- Swings the tilting part of a robot's wrist through ±120° and is also its pivot on that side.
- Datum: the tilt body's side face, distances outward in mm.
- Tilt body: 47 mm pilot bore; six M5 threads, 8 mm deep, on a 56 mm circle at ±45°, ±90° and ±135°; a 4 mm dowel at 67.5° on the same circle, which stands out 6 mm.
- Fixed cheek: seal 70 x 85 x 7 at 4.5–11.5; angular-contact bearing 70 x 90 x 10 at 12–22, with a 0.5 mm preload shim outside it.
- Driving gear: 33 teeth, module 1.5, at 26–36, centre distance 81.75.
- Room for the wheel: 120 mm diameter, closed by a cover at 38.
- Peak torque 80 N m, which is 1.4 kN at the teeth; in oil.
- 1,500 a year.

The wheel and the pivot turn together, so they are one piece; a separate gear would need a second joint for the 80 N m. The centre distance gives 76 teeth. Their tips are 117 mm across, 1.5 mm clear of the room's wall.

From the tilt body outward come a 3 mm pilot of 46.97 mm, a 70.01 mm journal for seal and bearing, a 75 mm shoulder at 22.5 mm that presses on the preload shim, and the 10 mm wide teeth. The journal's inner end has a long 15° lead, so that the seal's lip rides up unhurt.

Six M5 screws hold it by friction; at peak they share 80 / 0.028 = 2.9 kN. Their heads are sunk to 13 mm from the face, so M5 x 20 screws do. The dowel sets the angle. A 42 mm recess takes out metal between the screws and leaves a 5 mm floor.

16MnCr5 is turned, drilled, hobbed and case-hardened; pilot and journal are ground. A grinding wheel can't reach into a sharp corner at the 75 mm shoulder; a radius of 0.3 mm left there would hold the close-fitting shim 0.14 mm off the shoulder. So the journal ends in an undercut 1 mm wide and 0.3 mm deep. Half of its width lies under the shim, and the other half under the rounded edge of the bearing's inner ring, which loses no seat.

The model, in build123d:

```python
"""Wheel 5. Its axis is z, which points outward; the tilt body's side face lies at z = 33."""

import functools
import math
from collections import namedtuple
from build123d import *

LEAD = 0.5  # lead-in chamfer
SLIP = 0.03  # a spigot or a sliding seat is so much under its hole
SNUG = 0.01  # a ball bearing's seat is so much tight, on the shaft and in the housing
PRELOAD_SHIM = 0.5
UNDERCUT_WIDTH, UNDERCUT_DEPTH = 1, 0.3  # the grinding wheel runs out in it, so that the shim lies flat on the shoulder
CLEAR = {3: 3.4, 4: 4.5, 5: 5.5, 6: 6.6, 8: 9, 10: 11, 12: 13.5, 16: 18, 20: 24}
KEY_DEPTH = {3: (1.8, 1.4), 4: (2.5, 1.8), 5: (3, 2.3), 6: (3.5, 2.8), 8: (4, 3.3)}  # DIN 6885: in the shaft, in the hub
PINION_THIN = 0.05
CHEEK_THIN = 0.1
Spur = namedtuple("Spur", "module teeth shift thin phase", defaults=(0, PINION_THIN, 0))
CHEEK_WHEEL = Spur(1.5, 76, 0, CHEEK_THIN, 0.5)
SIDES = {"+X": (1, 0, 0), "-X": (-1, 0, 0), "+Y": (0, 1, 0), "-Y": (0, -1, 0), "+Z": (0, 0, 1), "-Z": (0, 0, -1)}


def toward(side):
    """A side has a name, or is an angle from +X toward +Z."""
    return Vector(SIDES[side]) if side in SIDES else Vector(1, 0, 0).rotate(Axis.Y, -side)


def along(side, point=(0, 0, 0), turn=0):
    """A frame at the point with its z toward that side; its x is +X on the Y and Z sides and +Y on the others, then turned."""
    return Plane(origin=point, x_dir=SIDES["+X" if side in ("+Y", "-Y", "+Z", "-Z") else "+Y"], z_dir=toward(side)).location * Rot(0, 0, turn)


def polar(radius, degrees, centre=(0, 0)):
    return centre[0] + radius * math.cos(math.radians(degrees)), centre[1] + radius * math.sin(math.radians(degrees))


def on_z(z, spots):
    return [(x, y, z) for x, y in spots]


def half_section(corners):
    """The section (radius, height) that is revolved about z; a third number rounds that corner."""
    with BuildSketch(Plane.XZ) as section:
        Polygon(*[corner[:2] for corner in corners], align=None)
        for radius, height, blend in (corner for corner in corners if len(corner) > 2):
            fillet(section.vertices().sort_by_distance((radius, height, 0))[0], blend)
    return section.sketch


def stepped(start, outside, inside=(), lead=LEAD):
    """The section of a turned piece: (diameter, where it ends) outside and inside, with a chamfer on every free edge."""
    runs = []
    for steps in (outside, inside or [(0, outside[-1][1])]):
        ends = [start] + [end for _, end in steps]
        runs.append([(d / 2, z) for k, (d, _) in enumerate(steps) for z in ends[k:k + 2]])
    corners, section = runs[0] + runs[1][::-1], []
    for before, (r, z), after in zip(corners[-1:] + corners, corners, corners[1:] + corners[:1]):
        sides = math.dist(before, (r, z)), math.dist(after, (r, z))
        if r and min(sides) > 1.9 * lead and (r - before[0]) * (after[1] - z) > (z - before[1]) * (after[0] - r):
            section += [(r + (end[0] - r) * lead / side, z + (end[1] - z) * lead / side) for end, side in zip((before, after), sides)]
        else:
            section.append((r, z))
    return section


def seal_lead(section, d, z):
    """Draws the chamfer at that end of a seal's track out to 15 degrees, so that the lip rides up it."""
    def drawn_out(r, height):
        if math.dist((r, height), (d / 2, z)) > 2.1 * LEAD:
            return r, height
        return (d / 2 - 0.8, z) if height == z else (r, z + math.copysign(3, height - z))
    return [drawn_out(*corner) for corner in section]


Facing = namedtuple("Facing", "side points width height top")
Pocket = namedtuple("Pocket", "side points width height radius top turn", defaults=(0,))
Seat = namedtuple("Seat", "side points d top fit island", defaults=(False, 0))
Trough = namedtuple("Trough", "side points circle width start sweep top")  # a round-ended slot along an arc about each point
Holes = namedtuple("Holes", "side points d depth top thread pitch thread_depth reamed", defaults=(0, 0, 0, 0, False))


def reamed(side, points, d, depth):
    return Holes(side, points, d, depth, reamed=True)


def hole_section(holes):
    tip = lambda d, depth: [(0, -depth - d / 2 * math.tan(math.radians(20))), (d / 2, -depth)]
    if holes.thread:
        return tip(holes.d, holes.depth) + [(holes.d / 2, -holes.thread_depth), (holes.thread / 2, -holes.thread_depth), (holes.thread / 2, holes.top), (0, holes.top)]
    if holes.reamed:
        r = holes.d / 2
        return tip(holes.d - 0.3, holes.depth + 1) + [(r - 0.15, -holes.depth), (r, -holes.depth), (r, -LEAD), (r + LEAD, 0), (0, 0)]
    return tip(holes.d, holes.depth) + [(holes.d / 2, holes.top), (0, holes.top)]


def cutter(feature):
    """The metal that one feature takes away, about its own origin."""
    with BuildPart() as room:
        if isinstance(feature, Facing):
            Box(feature.width, feature.height, feature.top, align=(Align.CENTER, Align.CENTER, Align.MIN))
        elif isinstance(feature, Pocket):
            with BuildSketch():
                RectangleRounded(feature.width, feature.height, feature.radius, rotation=feature.turn)
            extrude(amount=feature.top)
        elif isinstance(feature, Trough):
            with BuildSketch():
                with BuildLine(mode=Mode.PRIVATE):
                    middle = CenterArc((0, 0), feature.circle / 2, feature.start, feature.sweep)
                SlotArc(middle, feature.width)
            extrude(amount=feature.top, dir=(0, 0, 1))
        elif isinstance(feature, Seat):
            r, inner, top = feature.d / 2, feature.island / 2, feature.top
            mouth = [(r, top - LEAD), (r + LEAD, top)] if feature.fit else [(r, top)]
            revolve(half_section([(inner, 0), (r, 0), *mouth, (inner, top)]), Axis.Z)
        else:
            revolve(half_section(hole_section(feature)), Axis.Z)
    return room.part


def machine(features):
    """Cuts the features, in their order, from the piece that is being built."""
    for feature in features.values():
        room = cutter(feature)
        add([along(feature.side, point) * room for point in feature.points], mode=Mode.SUBTRACT, clean=False)


CHEEK_FLOOR = 55
TRUNNION_BEARING = (70, 90, 10)
TILT_HALF = 33
TRUNNION_CIRCLE, TRUNNION_PILOT = 56, 47
TRUNNION_SCREWS = [polar(TRUNNION_CIRCLE / 2, way * angle) for way in (1, -1) for angle in (45, 90, 135)]
TRUNNION_DOWEL = polar(TRUNNION_CIRCLE / 2, 67.5)


def half_tooth(module, teeth, shift, thin, radius):
    """Half the angle that an involute tooth of 20 degrees fills at a radius."""
    angle = math.radians(20)
    involute = lambda a: math.tan(a) - a
    base = module * teeth / 2 * math.cos(angle)
    return (math.pi / 2 + 2 * shift * math.tan(angle) - thin / module) / teeth + involute(angle) - involute(math.acos(min(1, base / radius)))


def tip_d(gear):
    return gear.module * (gear.teeth + 2 + 2 * gear.shift)


@functools.cache
def tooth_gaps(gear):
    """The face between the teeth and a circle just outside them."""
    tip = tip_d(gear) / 2
    root = tip - 2.25 * gear.module
    radii = [root + (tip + 0.05 - root) * k / 8 for k in range(9)]
    flank = [(r, math.degrees(half_tooth(*gear[:4], r))) for r in radii]
    step = 360 / gear.teeth
    edges = []
    for k in range(gear.teeth):
        middle = (k + gear.phase) * step
        rising, falling = [polar(r, middle - a) for r, a in flank], [polar(r, middle + a) for r, a in flank[::-1]]
        edges += [Edge.make_spline([Vector(p) for p in rising]), Edge.make_line(rising[-1], falling[0]), Edge.make_spline([Vector(p) for p in falling]),
                  Edge.make_three_point_arc(falling[-1], polar(root, middle + step / 2), polar(root, middle + step - flank[0][1]))]
    return Face(Wire.make_circle(tip + 1), [Wire(edges)])


def cut_teeth(gear, z0, z1):
    extrude(Plane.XY.offset(z0) * tooth_gaps(gear), z1 - z0, dir=(0, 0, 1), mode=Mode.SUBTRACT, clean=False)


def cut_keyway(bore, key):
    """The broached keyway of a hub, toward +x."""
    Box(bore / 2 + KEY_DEPTH[key][1], key, 200, align=(Align.MIN, Align.CENTER, Align.CENTER), mode=Mode.SUBTRACT)


Blank = namedtuple("Blank", "gear teeth_from teeth_to section bore key", defaults=(0, 0))
CHEEK_GEARS = (59, 69)


def trunnion_section(beyond, inside):
    """Pilot and journal, and what lies beyond the shoulder that bears on the preload shim."""
    journal, shoulder = TRUNNION_BEARING[0] + SNUG, CHEEK_FLOOR + PRELOAD_SHIM
    undercut = [(journal, shoulder - UNDERCUT_WIDTH), (journal - 2 * UNDERCUT_DEPTH, shoulder)]
    return seal_lead(stepped(TILT_HALF - 3, [(TRUNNION_PILOT - SLIP, TILT_HALF), *undercut, *beyond], inside), journal, TILT_HALF)


WHEEL_5_BLANK = Blank(CHEEK_WHEEL, *CHEEK_GEARS, trunnion_section([(75, CHEEK_GEARS[0]), (tip_d(CHEEK_WHEEL), CHEEK_GEARS[1])], [(0, 35), (42, CHEEK_GEARS[1])]))
TRUNNION_SEAT = 46  # under the heads of the trunnions' screws
trunnion_cuts = lambda top: {"screw holes": Holes("+Z", on_z(top, TRUNNION_SCREWS), CLEAR[5], top - TILT_HALF + 1), "counterbores": Seat("+Z", on_z(TRUNNION_SEAT, TRUNNION_SCREWS), 9.5, top - TRUNNION_SEAT)}
WHEEL_5_CUTS = {**trunnion_cuts(CHEEK_GEARS[1]), "dowel hole": reamed("-Z", [(*TRUNNION_DOWEL, TILT_HALF)], 4.03, 7)}
CROSS_PIN = 3


def cut_pin_hole(z, d=CROSS_PIN):
    with Locations((0, 0, z)):
        Cylinder(d / 2, 60, rotation=(0, 90, 0), mode=Mode.SUBTRACT)


blank = WHEEL_5_BLANK
cuts = WHEEL_5_CUTS
pin_at = None

with BuildPart() as gear:
    revolve(half_section(blank.section), Axis.Z)
    if blank.key:
        cut_keyway(blank.bore, blank.key)
    if pin_at:
        cut_pin_hole(pin_at)
    machine(cuts or {})
    cut_teeth(*blank[:3])

result = gear.part
```
